- Steadies the top end of a vertical steel ball screw on an aluminium mast. Thrust is taken 430 mm lower, so this end must be free to move lengthwise. Temperature may change by 30 °C.
- The screw's end carries a pressed-on bearing, 10 x 26 x 8.
- Datum: screw axis. Two ribs lie 24 mm behind it; M5 screws come through them, 44 apart, and enter 11 mm.
- In front, pads leave 52 mm, from 19 to 30 ahead of the axis.
- It also ends the upward stroke: two stop bolts with M4 studs, 8 long, hang from it at ±16 across and 25.5 ahead. Together they take up to 900 N upward.
- One per robot, 100 robots a year.

Two jobs meet here: a bearing that must float, and a stop that mustn't move. Over 430 mm and 30 °C, mast and screw differ by 430 x 11e-6 x 30 = 0.14 mm. The Ø26 H7 seat is 10 mm deep for a bearing of 8 mm, which leaves 1 mm either way. Above it a Ø22 hole forms the shoulder.

The stop sets the height. 900 N, 49.5 mm ahead of the ribs, makes 45 N m. With the M5 screws at mid-height of a 16 mm block, their lever is 8 mm, so each carries 2.8 kN, about 200 MPa in the thread. High-strength screws take that.

I mill the block from 6061. It is 62 mm wide on the ribs and tapers forward to pass between the pads. The M4 threads for the stop bolts are 9.5 mm deep.

The part in CadQuery (millimetres):

```python
"""Screw end block. The screw's floating end: the 6000 bearing's outer ring slides in its H7 seat, 1 either way, as the mast grows with heat."""

import cadquery as cq


def both(spots):
    """Spots on the right, and their mirror images on the left."""
    return [*spots, *((-x, y) for x, y in spots[::-1])]


PITCH = {4: 0.7, 5: 0.8}
LEAD_IN = 0.5
MAST_WEB = (153, 157)
RIB_Y = MAST_WEB[0] - 1
SCREW_Y = 128
LIFT_BLOCK_OUTLINE = both([(21, -31), (31, 2), (31, RIB_Y - SCREW_Y)])
LIFT_BLOCK_SCREW_X = (-22, 22)
END_BLOCK_Z = (995, 1011)
BUFFERS = both([(16, -25.5)])


def tapped(size, workplane, spots, depth):
    """Threaded holes, with their core drillings, that run from the workplane along its normal."""
    core, bottom = size - PITCH[size], depth + 2 * PITCH[size]
    tool = (
        cq.Workplane("XZ")
        .polyline([
            (0, 0),
            (size / 2, 0),
            (size / 2, depth),
            (core / 2, depth),
            (core / 2, bottom),
            (0, bottom + 0.18 * core),
        ])
        .close()
        .revolve(360, (0, 0), (0, 1))
        .val()
    )
    return workplane.pushPoints(spots).eachpoint(lambda loc: tool.moved(loc), useLocalCoordinates=True)


def lift_block(height):
    """The block's body, and the M5 threads in its back for the screws that come through the mast's ribs."""
    back = cq.Workplane("XZ", origin=(0, LIFT_BLOCK_OUTLINE[2][1], 0))
    return (
        cq.Workplane("XY")
        .polyline(LIFT_BLOCK_OUTLINE)
        .close()
        .extrude(height)
        .edges("|Z")
        .fillet(1)
        .cut(tapped(5, back, [(x, height / 2) for x in LIFT_BLOCK_SCREW_X], 12.5))
    )


height = END_BLOCK_Z[1] - END_BLOCK_Z[0]

# A bored H7 seat with a lead-in.
housing = (
    lift_block(height)
    .faces("<Z")
    .workplane(origin=(0, 0, 0))
    .cboreHole(22, 26, 10)
    .faces("<Z")
    .edges(cq.selectors.RadiusNthSelector(-1))
    .chamfer(LEAD_IN)
)

result = housing.cut(tapped(4, cq.Workplane("XY"), BUFFERS, 9.5))
```
